One faceplate is to mount eight different modules on a cabinet's 2 mm steel front, 4,800 plates a year, and each must come out from the front after undoing a single M3 screw. From the module's axis, the bay is 58 mm wide and 60 mm high with its middle 3 mm up, the screw's thread is 33.5 mm down, and a trim panel in front leaves an opening 71.6 mm wide, from 42.8 mm below to 40.8 mm above. Valves and sensors are 50 mm across in front, pass a tail of up to 34 mm to the back and have M3 threads 21.5 mm to left and right, while one plate carries only a stick-on keypad, 56 x 50 mm and centred 3 mm up, with two 16 mm keys 13 mm to left and right and 5 mm down; tightening a cap twists a module with 1.1 N m, buffer and ethanol splash the front, and live 24 V boards behind call for a flame-retardant part.

At 4,800 a year a mould pays, and it can form the hooks, which saves all but one screw. ABS V0 is flame retardant and moulds well.

The plate is 70 x 80 mm and 5 mm deep, hollow behind a 2.3 mm face. A collar on its back fits the bay with 0.3 mm of play all round. It takes the twist: about 1,100 / 49 = 22 N at the ends of its straight sides.

Six hooks, 1.8 mm thick, reach 1.7 mm up behind the bay's top edge. To remove a module, one undoes the screw, tilts the bottom out and lowers the plate by 2 mm; the trim leaves 2.8 mm below for that. The hooks are undercut, so the mould needs a slide.

A 34.5 mm hole passes the tails, and two 3.4 mm holes take the module's screws. All three lie within the keypad's outline, so it hides them and needs no moulding of its own. But the plate alone doesn't back its keys: their centres lie 14 mm from the axis, 3 mm inside the edge of the 34.5 mm hole, so a finger would push them into it. The keypad's designer is therefore asked to order it on a self-adhesive 1 mm aluminium sheet, 56 x 50 mm with a slot between the keys for the keypad's tail. The sheet spans the hole and overlaps its edge by at least 4.7 mm; the keypad stands 1 mm further out, where nothing is in its way. A rim 0.4 mm high runs round the face.

CAD program (build123d, mm):

```python
"""Module plate."""

from build123d import *

GAUGE = 2
BAY, BAY_UP, PLATE, PLATE_H, PLATE_WALL = (58, 60), 3, (70, 80), 5, 2.3
PLATE_HOLE, PLATE_SCREW, MOUNT = 34.5, -33.5, 21.5
BAY_PLAY, HOOKS, HOOK_T, HOOK_Z = 0.3, [8 * k - 20 for k in range(6)], 1.8, (-PLATE_H - GAUGE - 0.5, -10)  # behind the bay's top edge
HOOK_Y = BAY_UP + BAY[1] / 2 - BAY_PLAY
CUT = Mode.SUBTRACT


def turned(steps, mode=Mode.ADD):
    """Revolves (diameter, z) steps about z at each current location."""
    points = [(0, 0, steps[0][1]), *[(d / 2, 0, z) for d, z in steps if d], (0, 0, steps[-1][1])]
    add(Solid.revolve(Face(Wire.make_polygon(points)), 360, Axis.Z), mode=mode)


def barrel(d, z0, z1, mode=Mode.ADD):
    turned([(d, z0), (d, z1)], mode)


def slab(size, z0, z1, r=0, mode=Mode.ADD, taper=0):
    """A rectangle with corners r, from z0 to z1, at each current location."""
    with BuildSketch(Plane.XY.offset(z0), mode=Mode.PRIVATE) as outline:
        RectangleRounded(*size, r) if r else Rectangle(*size)
    add(extrude(outline.sketch, z1 - z0, taper=taper, mode=Mode.PRIVATE) if not taper else Solid.extrude_taper(outline.face().moved(Pos(0, 0, z0)), (0, 0, z1 - z0), taper), mode=mode)


def facing(at, way):
    return Plane(at, z_dir=way).location


def holes(d, places, way=(0, 0, 1), depth=GAUGE):
    """Plain holes from each place along way."""
    with Locations([facing(at, way) for at in places]):
        barrel(d, 0, depth, CUT)


def back(x=0, y=0, z=0):
    return Pos(x, y, z) * Rot(180, 0, 0)


def plate_body():
    with BuildPart() as body:
        slab(PLATE, -PLATE_H, 0.4, 10, taper=1)
        chamfer(body.edges().group_by(Axis.Z)[-1], 2)
        with Locations(back(z=0.4)):
            slab((PLATE[0] - 7, PLATE[1] - 7), 0, 0.4, 6.5, CUT)
    return body.part


def plate_hook():
    y, (lip, end) = HOOK_Y, HOOK_Z
    with BuildPart() as hook:
        with BuildSketch(Plane.YZ):
            Polygon((y - 4.5, -PLATE_WALL), (y - 4.2, end), (y + 1, end), (y + 2, end + 1), (y + 2, lip), (y, lip), (y, -PLATE_H), (y + 6, -PLATE_H), (y + 6, -PLATE_WALL), align=None)
        extrude(amount=HOOK_T, both=True)
        with Locations(back(z=-PLATE_WALL)):
            slab((HOOK_T, 2 * PLATE[1]), 0, -end, mode=Mode.INTERSECT, taper=1)
    return hook.part


def faceplate():
    """A faceplate whose collar sits in a bay of the cabinet's steel front; it hooks in at the top and is screwed below."""
    with BuildPart() as plate:
        add(plate_body())
        slab((PLATE[0] - 4, PLATE[1] - 4), -PLATE_H, -PLATE_WALL, 8, CUT, taper=8)
        with Locations(back(0, BAY_UP, -PLATE_WALL)):
            slab([side - 2 * BAY_PLAY for side in BAY], 0, 5, 5, taper=1)
            slab([side - 2 * BAY_PLAY - 3 for side in BAY], 0, 5, 3.5, CUT, taper=-1)
        with Locations([(x, 0) for x in HOOKS]):
            add(plate_hook())
        with Locations((0, PLATE_SCREW)):
            turned([(6, -PLATE_H), (6.2, -PLATE_WALL)])
            barrel(3.4, -PLATE_H, 1, CUT)
    return plate.part


MOUNTS = [(-MOUNT, 0), (MOUNT, 0)]

with BuildPart() as plate:
    add(faceplate())
    barrel(PLATE_HOLE, -PLATE_WALL, 1, CUT)  # for the tails; the keypad's aluminium sheet spans it
    holes(3.4, [(*at, -PLATE_WALL) for at in MOUNTS], depth=PLATE_WALL)

result = plate.part
```
